Please design the cover over a servo motor's encoder. Its joint with the motor is z = 0, and it reaches toward -z, no further than z = -50.

The motor offers a 79.96 mm spigot, 5 mm long with an O-ring of 1.5 mm cord, and M4 threads 8 mm deep at (±33.5, ±33.5). The encoder is 48 mm across and ends at z = -30; nine thin wires run round it, out to nearly 38 mm from the axis.

The wires end at a receptacle that faces up (+y) at z = -19.5. Its flange is 22.5 mm square with M2.5 screws 17.5 mm apart, and its underside must lie 53 mm above the axis on a gasket squeezed to 1.5 mm. Its neck is 13 mm across and its solder cups reach 9 mm down.

It works in coolant spray at IP65. Someone will take it off to service the encoder. Quantity: 10,000 a year.

A thin cup with a raised seat on one side, 10,000 times a year, is a die casting in A380. A slide cores the receptacle's hole, which opens to about 14.5 mm at the seat and so clears the 13 mm neck.

The cup is 36 mm long. Its end wall is 3 mm thick and leaves 3 mm behind the encoder. The inside is about 79 mm across, which leaves the wires a lane round the 48 mm encoder.

Apart from the screw holes, only the joint face, the mouth and the receptacle's seat are machined. The mouth is bored to 80 mm for 6 mm, with a lead-in so that the O-ring isn't cut. The seat is milled flat at 51.5 mm above the axis, which puts the receptacle at 53 with its gasket squeezed. Its M2.5 threads are 6 mm deep and blind.

The M4 screws pass through a 6 mm flange outside the bore, so they need no seals. Short fins stand round the drum, fewer of them on the receptacle's side.

The model, in FreeCAD:

```python
"""Encoder cover."""

import FreeCAD as App
import Part
from FreeCAD import Vector
from math import copysign, cos, radians, sin, tan

FRAME = 130
HALF = FRAME / 2
BODY_LENGTH = 148
REAR_JOINT = -102
SPIGOT_H = 5
LEAD_IN = (0.5, 0.9)  # radial and axial, where an O-ring enters
STOCK, DRAFT, CORE_DRAFT, ROOT_R = 0.5, 1, 3, 0.6  # die castings
NOSE = 0.4
CLEARANCE = {2.5: 2.9, 3: 3.4, 4: 4.5, 6: 6.6}
PITCH = {2.5: 0.45, 3: 0.5, 4: 0.7, 6: 1}
SHIELD_T = 10
SHIELD_BACK = REAR_JOINT - SHIELD_T
COVER_LENGTH = BODY_LENGTH + SHIELD_BACK
COVER_D, COVER_RIM, COVER_FLANGE, COVER_SCREWS, EAR_W = 85.4, 33.8, 6, 67, 11
COVER_BORE, COVER_WALL = 80, 3
FINS, FIN_PITCH, FIN_T, FIN_TIP, FIN_END = 10, 5.75, 2.2, 45.2, 30.8
SEAT_W, SEAT_Y, SEAT_END = 27, 51.5, 32
SEAT_HOLE = 13.5
SIGNAL_Z = -131.5
SIGNAL_SCREWS = 17.5

X, Y, Z = Vector(1, 0, 0), Vector(0, 1, 0), Vector(0, 0, 1)


def polar(r, angle):
    return r * cos(radians(angle)), r * sin(radians(angle))


def turned(point, angle):
    c, s = polar(1, angle)
    return point[0] * c - point[1] * s, point[0] * s + point[1] * c


def four(point):
    return [turned(point, 90 * k) for k in range(4)]


def square(side):
    return four((side / 2, side / 2))


def lean(depth, angle):
    return depth * tan(radians(angle))


def outline(corners, z=0, inset=0):
    """A wire through corners (a, b) or (a, b, radius), counterclockwise if it is inset."""
    bends = []
    for k, (a, b, *radius) in enumerate(corners):
        corner = Vector(a, b, z)
        back = (Vector(*corners[k - 1][:2], z) - corner).normalize()
        ahead = (Vector(*corners[(k + 1) % len(corners)][:2], z) - corner).normalize()
        turn = ahead.cross(back).z
        corner = corner + (back + ahead) * (inset / turn)
        if radius:
            r = radius[0] - copysign(inset, turn)
            half = back.getAngle(ahead) / 2
            middle = corner + (back + ahead).normalize() * (r / sin(half) - r)
            bends.append((corner + back * (r / tan(half)), middle, corner + ahead * (r / tan(half))))
        else:
            bends.append((corner, None, corner))
    edges = []
    for k, (first, middle, last) in enumerate(bends):
        edges.append(Part.LineSegment(bends[k - 1][2], first).toShape())
        if middle is not None:
            edges.append(Part.Arc(first, middle, last).toShape())
    return Part.Wire(edges)


def revolved(corners):
    """A solid of revolution from half a section, with corners (r, z) or (r, z, radius)."""
    return Part.Face(outline(corners)).rotated(Vector(), X, 90).revolve(Vector(), Z, 360)


def drafted(corners, depth, angle):
    """A prism from the top of the stock down, narrowing by its draft."""
    return Part.makeLoft([outline(corners, STOCK), outline(corners, STOCK - depth, lean(depth, angle))], True, True)


def rounded(width, low, high, radius):
    """The corners of a rectangle from y = low to high."""
    x = width / 2
    return [(-x, low, radius), (x, low, radius), (x, high, radius), (-x, high, radius)]


def edges_at(part, z):
    return [e for e in part.Edges if abs(e.CenterOfMass.z - z) < 0.01]


def inside_corners(part):
    """The edges at which two faces meet in a hollow corner."""
    hollow = []
    for edge in part.Edges:
        middle = edge.valueAt((edge.FirstParameter + edge.LastParameter) / 2)
        normals = [f.normalAt(*f.Surface.parameter(middle)) for f in part.ancestorsOfType(edge, Part.Face)]
        if len(normals) == 2 and normals[0].cross(normals[1]).Length > 0.25:
            # Out from one face and in behind the other is solid only at a hollow corner
            if part.isInside(middle + (normals[0] - normals[1]) * 0.01, 1e-6, False):
                hollow.append(edge)
    return hollow


def blind_hole(d, depth, drill, drill_depth, point=0.3):
    """A thread or seat of d, on the hole of its drill, from z = 0 down."""
    return revolved([(0, 0), (d / 2, 0), (d / 2, -depth), (drill / 2, -depth), (drill / 2, -drill_depth), (0, -drill_depth - point * drill)])


def tapped(d, depth):
    return blind_hole(d, depth, d - PITCH[d], depth + 3 * PITCH[d])


SEAT_DEPTH = SPIGOT_H + 1  # of the bores that take a spigot
SEAT_Z = SIGNAL_Z - SHIELD_BACK
SEAT_THREAD = 6


def cover_room():
    """The hollow of the encoder cover."""
    inner = COVER_BORE / 2 - 0.4
    return revolved([(0, STOCK), (inner, STOCK), (inner - 0.8, COVER_WALL - COVER_RIM, 2), (28, COVER_WALL - COVER_LENGTH), (0, COVER_WALL - COVER_LENGTH)])


def seat_core(beyond):
    """The cored way from the receptacle's seat into the cover, from so far above the seat."""
    length = 15 + beyond
    return Part.makeCone(SEAT_HOLE / 2, SEAT_HOLE / 2 + lean(length, 2), length, Vector(0, SEAT_Y - 15, SEAT_Z), Y)


def cover_fin():
    """One fin, along y, with its round tip at y = 0."""
    top = 1 - COVER_FLANGE
    tip, root = -FIN_T / 2, FIN_T / 2 - 16
    wires = []
    for z in (top, -FIN_END):
        r = FIN_T / 2 - lean(top - z, DRAFT)
        wires.append(Part.Wire([
            Part.Arc(Vector(r, tip, z), Vector(0, tip + r, z), Vector(-r, tip, z)).toShape(),
            Part.LineSegment(Vector(-r, tip, z), Vector(-r, root, z)).toShape(),
            Part.Arc(Vector(-r, root, z), Vector(0, root - r, z), Vector(r, root, z)).toShape(),
            Part.LineSegment(Vector(r, root, z), Vector(r, tip, z)).toShape(),
        ]))
    fin = Part.makeLoft(wires, True, True)
    return fin.makeFillet(0.5, edges_at(fin, -FIN_END))


def cover_casting():
    drum, comb, tips = COVER_D / 2, (FINS - 1) * FIN_PITCH + FIN_T + 3 * ROOT_R, 2 * FIN_TIP + 3 * ROOT_R
    offsets = [(k - (FINS - 1) / 2) * FIN_PITCH for k in range(FINS)]
    ear = (COVER_SCREWS + EAR_W) / 2
    quarter = [(tips / 2, comb / 2, 1.2), (ear, comb / 2, 1.2), (ear, ear, EAR_W / 2), (comb / 2, ear, 1.2), (comb / 2, tips / 2, 1.2)]
    plate = drafted([(*turned((a, b), 90 * k), r) for k in range(4) for a, b, r in quarter], COVER_FLANGE + STOCK, DRAFT)
    body = revolved([(0, -1), (drum, -1), (drum - lean(COVER_RIM, DRAFT), -COVER_RIM, 2), (28, -COVER_LENGTH), (0, -COVER_LENGTH)])
    fin = cover_fin()
    fins = [
        fin.translated(Vector(x, FIN_TIP, 0)).rotated(Vector(), Z, turn)
        for turn in range(0, 360, 90) for x in offsets if turn or abs(x) > SEAT_W / 2 + 3
    ]
    casting = plate.fuse(body).removeSplitter().multiFuse(fins).removeSplitter().Solids[0]
    casting = casting.makeFillet(ROOT_R, inside_corners(casting))

    high = SEAT_Y + 0.3 + lean(SEAT_END, DRAFT)
    seat = drafted(rounded(SEAT_W + 0.6, high - 16, high, 1), SEAT_END + STOCK, DRAFT)
    casting = casting.fuse(seat).removeSplitter().Solids[0]
    # The two upright corners between the seat and the drum
    corners = []
    for edge in casting.Edges:
        c = edge.CenterOfMass
        if abs(c.x) < SEAT_W / 2 + 1 and drum - 3 < c.y < drum and -FIN_END < c.z < -COVER_FLANGE - 1:
            corners.append(edge)
    casting = casting.makeFillet(ROOT_R, corners)

    # The seat is cored from the joint face
    core = drafted(rounded(SEAT_W - 6, SEAT_Y - 8.5, SEAT_Y - 2.5, 2), 8, CORE_DRAFT)
    core = core.makeFillet(ROOT_R, edges_at(core, STOCK - 8))
    return casting.cut(core).cut(cover_room()).cut(seat_core(2))


r, (radial, axial) = COVER_BORE / 2, LEAD_IN
cover = cover_casting()
cover = cover.cut(revolved([(0, 1), (HALF, 1), (HALF, 0), (r + radial, 0), (r, -axial), (r, -SEAT_DEPTH, NOSE), (0, -SEAT_DEPTH)]))
cover = cover.cut(Part.makeBox(2 * SEAT_W, 2, 2 * SEAT_END, Vector(-SEAT_W, SEAT_Y, SEAT_Z - SEAT_END)))
thread = tapped(2.5, SEAT_THREAD).rotated(Vector(), X, -90)
for x, z in square(SIGNAL_SCREWS):
    cover = cover.cut(thread.translated(Vector(x, SEAT_Y, SEAT_Z + z)))
for x, y in square(COVER_SCREWS):
    cover = cover.cut(Part.makeCylinder(CLEARANCE[4] / 2, COVER_LENGTH + 2, Vector(x, y, -COVER_LENGTH - 1)))

result = cover
Part.show(result)
```
